We hold an action camera against a carrier plate behind it, and I need the piece that goes round its front. Datum: the lens axis.

The camera body is 41 mm wide and 22 mm deep, and the edges of its front are rounded to 1 mm. The lens is midway across the width, is 19 mm across and stands 3.5 mm out of the front. On one side of the body is the shutter button, 6.5 mm across, its centre 16.3 mm along from the lens axis; the crew must reach it.

The carrier's face is level with the camera's back. Two M2.5 screws come through it, 24.5 mm either side of the lens axis, and reach 6 mm past that face. They are tightened to 0.1 N m, about 200 N each. Camera bodies vary, so the piece must also hold one that is a little thinner. It comes off often. 150 a year, used outdoors.

A U-shaped strap does it: a front with a hole for the lens, and two legs along the sides. The button's edge is 13 mm from the lens axis, so the strap is 25 mm wide and just clears it. Walls are 2 mm, which lets the lens stand 1.5 mm proud through its 19.4 mm hole. The two front corners are rounded to 1 mm inside, like the camera's edges, and to 3 mm outside, which keeps them 2 mm thick; square inside, they would come out at 1.6 mm.

The legs end in bosses that stop 2 mm short of the carrier. That gap is the take-up for thinner cameras. Each boss has a 3.5 mm hole, 8 mm deep, for a threaded insert, as the screws come out often. With the gap open they still reach 4 mm in.

A leg bears 200 N / 50 mm² = 4 MPa in tension. The screw stands 2.8 mm outside its middle, which could add 34 MPa of bending if the camera gave the leg no support. The front would fare far worse: the screws pull 5 mm outside the flat of the camera's face, and beside the lens hole only 5.6 mm of the strap's width is left, so 200 N × 5 mm would give about 270 MPa. PA12 takes about 48, so the clamp holds only because its bosses lean on the camera's sides once the 0.2 mm of play is taken up. That leaves 200 N × 1.6 mm on the front corners, or 19 MPa; square inside, and so thinner, they would see 34 MPa. All this is to be tested. It is printed on its side, so the legs lie along the layers.

The part in build123d (millimetres):

```python
"""Camera clamp. The lens axis is the line x = -9.5, y = 0, and the lens looks to -z; the carrier's face is at z = 6."""

from build123d import *

SMALL_INSERT_D = 3.5
PRINT_PLAY = 0.2
CAMERA = (59, 41, 22)
CAMERA_BACK = 6
LENS_X = -9.5
LENS_D = 19
FRAME_W, FRAME_T, FRAME_GAP, FRAME_SCREW_Y, FRAME_BOSS, FRAME_DEPTH = 25, 2, 2, 24.5, 8, 8  # the clamp round the lens, tightened to 0.1 N m; it also grips a thinner camera
ON_FLOOR = (Align.CENTER, Align.CENTER, Align.MIN)
HANGING = (Align.CENTER, Align.CENTER, Align.MAX)


def whole(half):
    """The corners of a right half, and their mirror images."""
    return [*half, *[(-x, y) for x, y in reversed(half)]]


FRAME_SCREWS = [(LENS_X, y) for y in (-FRAME_SCREW_Y, FRAME_SCREW_Y)]
CAMERA_FACE = CAMERA_BACK - CAMERA[2]

inside, top = CAMERA[1] / 2 + PRINT_PLAY, CAMERA_BACK - FRAME_GAP
with BuildPart() as clamp:
    with BuildSketch(Plane.YZ.offset(LENS_X)) as section:
        Polygon(*whole([(inside + FRAME_T, CAMERA_FACE - FRAME_T), (inside + FRAME_T, top)]), align=None)
        fillet(section.vertices().group_by(Axis.Y)[0], FRAME_T + 1)
    extrude(amount=FRAME_W / 2, both=True)
    with BuildSketch(Plane.XY.offset(top)), Locations((LENS_X, 0)):
        SlotCenterToCenter(2 * FRAME_SCREW_Y, FRAME_BOSS, rotation=90)
    extrude(amount=-FRAME_DEPTH - FRAME_T)
    with Locations((LENS_X, 0, CAMERA_FACE)):
        Box(2 * FRAME_W, 2 * inside, 2 * CAMERA[2], align=ON_FLOOR, mode=Mode.SUBTRACT)
        Hole(LENS_D / 2 + PRINT_PLAY)
    fillet(clamp.edges().filter_by(Axis.X).group_by(Axis.Z)[1], 1)  # the front's inside corners, like the camera's edges; keeps the wall's thickness
    with Locations((0, 0, top)), Locations(*FRAME_SCREWS):
        Cylinder(SMALL_INSERT_D / 2, FRAME_DEPTH, align=HANGING, mode=Mode.SUBTRACT)

result = clamp.part
```
